A gearmotor in a sealed box turns a track pulley that has its own bearing on a separate plastic frame. The two axes can be 1 mm apart. Design the link between them so that the shaft seal is not loaded sideways.

All distances run outward from the seal's face. The motor's 8 mm shaft ends at 11 mm. At 6 mm a cross pin passes through it, 3 mm thick and 18 mm long. The pulley has a square socket from 31 mm to its floor at 43 mm, 12.5 mm across at the floor and widening to 12.75 mm at its chamfered mouth. From 6 mm outward everything lies inside a fixed bore of about 26 mm.

Torque is 2.5 N m rated and 6 N m in a jam, in both directions, at 79 rpm. Pool water and fine sand reach the part. It is fitted blind from outside, before the pulley. One per machine, 20,000 a year.

A rigid link would press on the seal whenever the axes disagree, so this one floats. A slot at one end takes the cross pin and a 12 mm square at the other enters the socket. Over the 35 mm between them, a tilt of 1.6° covers the 1 mm offset. The square thickens a little back from its end, for draft, but the socket widens alike, so 0.5 mm of play remains all along. The tilt takes 0.3 mm of it over the 10 mm inside the socket.

It is 41.5 mm long, between seal and socket floor. The cross pin stops it after 0.5 mm inward, clear of the seal, and the socket floor after 0.5 mm outward, so nothing has to fasten it. The slotted head is 23.4 mm long to enclose the pin, and just turns inside the 26 mm bore with the axes 1 mm apart.

I mould it in acetal, which slides well when wet. In a jam each half of the pin pushes with about 6 N m / 13.4 mm = 450 N. The hollow neck behind the head then sees some 17 MPa in shear, and 19 MPa where it enters the socket. The slotted head itself should be tested at 6 N m. Chamfers at slot, bore and square let it find its place blind.

The part in build123d (millimetres):

```python
"""Drive shaft. z runs outward from the robot's middle plane; the seal's face lies at z = 160."""

import math
from functools import cache
from build123d import *

DRAFT = 0.6
SHAFT_D = 8
DRIVE_PIN = (3, 18)
DRIVE_PIN_W = 166
COUPLING_W = (161, 170.4, 202.5)
COUPLING_D = 23.4
SQUARE = 12


def pin(d, z0, z1, at=(0, 0), draft=DRAFT):
    """A boss or core pin, d across at z0, which narrows toward z1."""
    plane, length = Plane((*at, z0), x_dir=(1, 0, 0), z_dir=(0, 0, z1 - z0)), abs(z1 - z0)
    return Solid.make_cone(d / 2, d / 2 - length * math.tan(math.radians(draft)), length, plane) if draft else Solid.make_cylinder(d / 2, length, plane)


def pad(size, radius, z0, z1, at=(0, 0), draft=DRAFT):
    """A pad, rib or pocket with round corners, of that size at z0, which narrows toward z1."""
    wires = []
    for z, less in ((z0, 0), (z1, abs(z1 - z0) * math.tan(math.radians(draft)))):
        face = Face.make_rect(size[0] - 2 * less, size[1] - 2 * less, Plane((*at, z)))
        wires.append((face.fillet_2d(radius - less, face.vertices()) if radius else face).outer_wire())
    return Solid.make_loft(wires, ruled=True)


def lead_in(d, z0, z1, at=(0, 0), angle=30):
    """The chamfer in the mouth, at z0, of a bore of d."""
    return pin(d + 2 * abs(z1 - z0) * math.tan(math.radians(angle)), z0, z1, at, angle)


@cache
def make_drive_shaft():
    """A floating coupling: its slot takes the gearmotor's cross pin and its square the pulley."""
    start, neck, end = COUPLING_W
    pin_d, pin_l = DRIVE_PIN
    with BuildPart() as shaft:
        add([pad((COUPLING_D, pin_d + 5.6), 3, start, neck), pad((SQUARE, SQUARE), 2, end - 1.5, start, draft=-DRAFT), pad((SQUARE, SQUARE), 2, end - 1.5, end, draft=25)])
        add([pin(SHAFT_D + 0.7, start, end + 1), lead_in(SHAFT_D + 0.6, start, start + 1.2), pad((pin_l + 0.8, pin_d + 0.5), 0, start, DRIVE_PIN_W + 2),
             pad((pin_l + 1.8, pin_d + 1.5), 0, start, start + 1.2, draft=28)], mode=Mode.SUBTRACT)
    return shaft.part


result = make_drive_shaft()
```
